Please design the rear half of a robot's lower cover. Datum: the floor midway between the drive wheels; x right, y rearward, z up, in mm.

It meets the front half at y = 0 with a 0.5 gap. That shell is 466 wide at z = 63, leans in 1.5 degrees and starts at z = 28. The top panel's upper face lies at z = 244 + 0.061y; it is 416 wide, ends at y = 245 and has R60 corners. Hide its edge. The cabinet starts at z = 271.

Tabs with M3 threads touch the inside at x ±77, y 267, z 71 and x ±229, y 116, z 98. A charging block, 120 wide, z 34 to 58, shows its face at y = 274; its contacts at 276 must stay rearmost. The rear wall holds an M16 socket (x 48, z 105), M18 sensors (x 0, z 85 and 120) and a 19 x 12.7 switch (x 0, z 175).

Electronics inside need air. Expect knocks and disinfectant; 150 yearly.

A shell this large at 150 a year suits vacuum forming: ABS walls of 3 mm, with the 1.5 degree lean serving as draft. The tool for both halves covers about 0.26 m² and has about 0.65 m² of surface, so the sheet thins to about half or less, depending on the margin round the tool. It must start at 6 to 8 mm; a 3 mm sheet would leave the walls too thin for knocks. Front and rear halves can come off one tool and be cut apart.

The walls end in a shoulder sloping at 22 degrees and a flat lip that laps about 5 mm over the top panel, which hides its edge and stays below the cabinet. Corners are R85. Near the floor the rear wall steps out by 4 mm, which brings it level with the charging block's face and still behind the contacts. The block shows through a notch with 2 mm of room at each side and 1.5 mm above.

Four 3.4 mm holes match the tabs, so the cover comes off with four M3 screws. The openings for socket, sensors and switch are routed a few tenths over size. Eight slots of 80 x 5 mm, four on each side of the switch, give about 32 cm² for warm air. ABS must still be tried with the hospital's disinfectants.

The model, in CadQuery:

```python
"""Rear base cover."""

import math
import cadquery as cq

SIDES = (-1, 1)
CLEAR = {3: 3.4, 4: 4.5, 5: 5.5, 6: 6.6, 8: 9}  # ISO 273 medium clearance holes
WALL, DRAFT, SEAM = 3, 1.5, 0.5  # formed ABS covers


def tan(degrees):
    return math.tan(math.radians(degrees))


def sin(degrees):
    return math.sin(math.radians(degrees))


def cos(degrees):
    return math.cos(math.radians(degrees))


def pair(x, y):
    return [(-x, y), (x, y)]


def grid(centres, pitch, across, up):
    return [(x + pitch * (i - (across - 1) / 2), y + pitch * (j - (up - 1) / 2)) for x, y in centres for j in range(up) for i in range(across)]


BARREL_HOLE = 18.2
VENT_W = 5
VENT_PITCH = 12
BASE_W, BASE_L, BASE_R, SKIRT_Z, LEDGE_Z = 466, 540, 85, 28, 63
BASE_EDGE, SHOULDER_W, SHOULDER_SLOPE, LIP_W = 6, 23, 22, 7
TOP_Z = 244
TOP_RISE = 3.5
LEDGE_OUT, LEDGE_END, LEDGE_EDGE = 9, 25, 6  # each ledge is a rounded block that fades into the wall
REAR_LEDGE_OUT, REAR_LEDGE_START = 4, 92
END_SCREW, SIDE_SCREW = (77, 71), (116, 98)  # along the wall, height
SOCKET_AT, SOCKET_HOLE, BASE_VENTS, BASE_VENT_L, DOCK_W, DOCK_H = (48, 105), 16.2, pair(70, 175), 80, 120, 24  # GX16 socket, vents and charging block
DOCK_SENSOR_Z = 85
SONAR_Z = 120
FREEWHEEL_Z = 175
FREEWHEEL_HOLE = (19.6, 13.3, 1)
BASE_SLOTS = grid(BASE_VENTS, VENT_PITCH, 1, 4)
PLATE_Z = 30
PLATE_T = 4
PLATE_TOP = PLATE_Z + PLATE_T
DECK_Z, DECK_T = 197, 4
DECK_TOP = DECK_Z + DECK_T


def on_top(lift=0):
    """On the sloping base top, above the middle."""
    plane = cq.Plane(origin=(0, 0, TOP_Z), xDir=(1, 0, 0), normal=(0, -sin(TOP_RISE), cos(TOP_RISE)))
    return cq.Workplane(plane).workplane(offset=lift)


def wall_at(size, z):
    """How far from the middle the base covers' outer face stands at height z."""
    return size / 2 - (z - LEDGE_Z) * tan(DRAFT)


def on_end(x, z):
    """On the base's rear face."""
    return cq.Plane(origin=(x, wall_at(BASE_L, z), z), xDir=(-1, 0, 0), normal=(0, cos(DRAFT), sin(DRAFT)))


def on_flank(side, y, z):
    """On the base's left (-1) or right (1) face."""
    return cq.Plane(origin=(side * wall_at(BASE_W, z), y, z), xDir=(0, side, 0), normal=(side * cos(DRAFT), 0, sin(DRAFT)))


def from_behind(points):
    return [(-x, z) for x, z in points]


COVER_SCREWS = [on_end(s * END_SCREW[0], END_SCREW[1]) for s in SIDES] + [on_flank(s, *SIDE_SCREW) for s in SIDES]


def rounded(width, length, radius):
    return cq.Sketch().rect(width, length).vertices().fillet(radius)


def drafted(width, length, radius, z0, z1, inset=0, edge=0, sized_at=0, y=0, draft=DRAFT):
    """A rounded block with draft and a rounded top edge; with inset, the room inside a wall that thick."""
    grow = (sized_at - z0) * tan(draft) - inset / cos(draft)
    block = (
        cq.Workplane("XY", origin=(0, y, z0))
        .placeSketch(rounded(width + 2 * grow, length + 2 * grow, radius + grow))
        .extrude(z1 - inset - z0, taper=draft)
    )
    if edge:
        block = block.faces(">Z").edges().fillet(edge - inset)
    return block


def base_body(inset=0, below=0):
    """Both base covers as one solid, as they are formed over one tool."""
    z0, drop = SKIRT_Z - below, 20
    out = drop / tan(SHOULDER_SLOPE) - SHOULDER_W - inset * tan(SHOULDER_SLOPE / 2)
    eaves = rounded(BASE_W + 2 * out, BASE_L + 2 * out, BASE_R + out)
    crown = on_top(WALL - inset - drop).placeSketch(eaves).extrude(drop, taper=90 - SHOULDER_SLOPE)
    crown = crown.union(on_top(WALL - inset - drop).placeSketch(eaves).extrude(-TOP_Z - 50))

    body = drafted(BASE_W, BASE_L, BASE_R, z0, TOP_Z + 40, inset, sized_at=LEDGE_Z).intersect(crown)
    top = on_top(WALL - inset).plane

    def under_shoulder(edge):
        return all(-drop < top.toLocalCoords(p).z < -1 for p in (edge.startPoint(), edge.endPoint()))

    body = body.edges().filter(under_shoulder).fillet(BASE_EDGE - inset)
    for out, y0, y1 in ((LEDGE_OUT, -BASE_L / 2 - LEDGE_OUT, LEDGE_END), (REAR_LEDGE_OUT, REAR_LEDGE_START, BASE_L / 2 + REAR_LEDGE_OUT)):
        body = body.union(drafted(BASE_W + 2 * out, y1 - y0, BASE_R + out, z0, LEDGE_Z, inset, LEDGE_EDGE, LEDGE_Z, (y0 + y1) / 2))
    return body


def top_opening():
    inset = SHOULDER_W + LIP_W
    return rounded(BASE_W - 2 * inset, BASE_L - 2 * inset, BASE_R - inset)


def rear_half():
    behind_seam = cq.Workplane("XY", origin=(0, SEAM / 2, 0)).box(BASE_W + 100, BASE_L, TOP_Z + 100, centered=(True, False, False))
    half = base_body().cut(base_body(WALL, 1)).intersect(behind_seam)
    half = half.cut(cq.Workplane("XY", origin=(0, 0, DECK_TOP)).placeSketch(top_opening()).extrude(100))
    for plane in COVER_SCREWS:
        half = half.cut(cq.Workplane(plane).circle(CLEAR[3] / 2).extrude(2 * WALL, both=True))
    return half


def rear(x, z):
    """Just inside the rear wall, looking back."""
    return cq.Workplane(cq.Plane(origin=(x, BASE_L / 2 - 15, z), xDir=(-1, 0, 0), normal=(0, 1, 0)))


dock_notch = (
    rear(0, SKIRT_Z)
    .rect(DOCK_W + 4, 2 * (PLATE_TOP + DOCK_H + 1.5 - SKIRT_Z))
    .extrude(30)
    .edges("|Y")
    .fillet(3)
)
vents = rear(0, 0).pushPoints(BASE_SLOTS).slot2D(BASE_VENT_L, VENT_W).extrude(30)
socket = rear(0, 0).pushPoints(from_behind([SOCKET_AT])).circle(SOCKET_HOLE / 2).extrude(30)
barrels = rear(0, 0).pushPoints([(0, DOCK_SENSOR_Z), (0, SONAR_Z)]).circle(BARREL_HOLE / 2).extrude(30)
# cut-out of a 21 x 15 rocker switch
freewheel = rear(0, FREEWHEEL_Z).rect(*FREEWHEEL_HOLE[:2]).extrude(30).edges("|Y").fillet(FREEWHEEL_HOLE[2])

cover = rear_half().cut(dock_notch).cut(vents).cut(socket).cut(barrels).cut(freewheel)

result = cover
```
